Control cables can enter the drive through a round hole in its left side. When none does, the hole has to be closed, and this is the part that closes it.

The hole is 60 mm across, in painted steel sheet 1.5 mm thick. A fitter must be able to push the part in from outside by hand, without tools and without reaching behind the sheet. It must then stay in while pumps shake the cabinet at 10 to 55 Hz. It should also cover the edge of the hole.

Behind the sheet there is little room: a steel chute for the control wires stands 16.5 mm from the inner face, and most of that depth should stay free.

The part carries no load except a push from a hand. The air in the cabinet reaches 50 °C. We build 2,000 drives a year, with one hole in each.

Pushing in from outside and holding behind the sheet calls for an edge that gives way and springs back. I therefore chose EPDM, compression-moulded. The bead that holds the cap is an undercut, but rubber strips out of the mould over it, so no slides are needed.

The neck is 60 mm across, like the hole. Behind the sheet the bead grows to 64 mm, a hold of 2 mm all round. Its nose tapers to 59 mm, so it enters the hole before it has to be squeezed. Bead and outer rim are 1.5 mm apart and take the sheet between them.

The rim is 76 mm across and covers the hole's edge by 8 mm. It is hollow underneath, so only its outer 2.5 mm touches the paint.

A shallow dome with a 2.5 mm skin closes the middle and stands 11 mm out. Inside, the cap reaches only 3 mm past the sheet and leaves 13.5 mm of the chute free.

CAD program (FreeCAD, mm):

```python
"""Side cap."""

import math
import FreeCAD as App
import Part
from FreeCAD import Vector

SHEET = 1.5
SIDE_CAP_D = 76
SIDE_CAP_RIM = 5.5
SIDE_CAP_H = 11
SIDE_CAP_HOLE = 60

rim, neck, skin, rise = SIDE_CAP_D / 2, SIDE_CAP_HOLE / 2, 2.5, SIDE_CAP_H - SIDE_CAP_RIM
dome = (rim ** 2 + rise ** 2) / (2 * rise)
centre = SIDE_CAP_H - dome
eaves = centre + math.sqrt((dome - skin) ** 2 - (neck - skin) ** 2)

outer = Part.Arc(
    Vector(0, 0, SIDE_CAP_H),
    Vector(rim / 2, 0, centre + math.sqrt(dome ** 2 - (rim / 2) ** 2)),
    Vector(rim, 0, SIDE_CAP_RIM),
).toShape()
side = Part.makePolygon([Vector(x, 0, z) for x, z in [
    (rim, SIDE_CAP_RIM), (rim, 0), (rim - skin, 0), (rim - skin - 0.5, SIDE_CAP_RIM - 2), (neck, SIDE_CAP_RIM - 2), (neck, -SHEET),
    (neck + 2, -SHEET), (neck + 2, -SHEET - 0.5), (neck - 0.5, -SHEET - 3), (neck - skin, -SHEET - 3), (neck - skin, eaves),
]])
inner = Part.Arc(
    Vector(neck - skin, 0, eaves),
    Vector((neck - skin) / 2, 0, centre + math.sqrt((dome - skin) ** 2 - ((neck - skin) / 2) ** 2)),
    Vector(0, 0, SIDE_CAP_H - skin),
).toShape()
axis = Part.makeLine(Vector(0, 0, SIDE_CAP_H - skin), Vector(0, 0, SIDE_CAP_H))

profile = Part.Face(Part.Wire([outer] + side.Edges + [inner, axis]))
cap = profile.revolve(Vector(0, 0, 0), Vector(0, 0, 1), 360)

result = cap
Part.show(result)
```
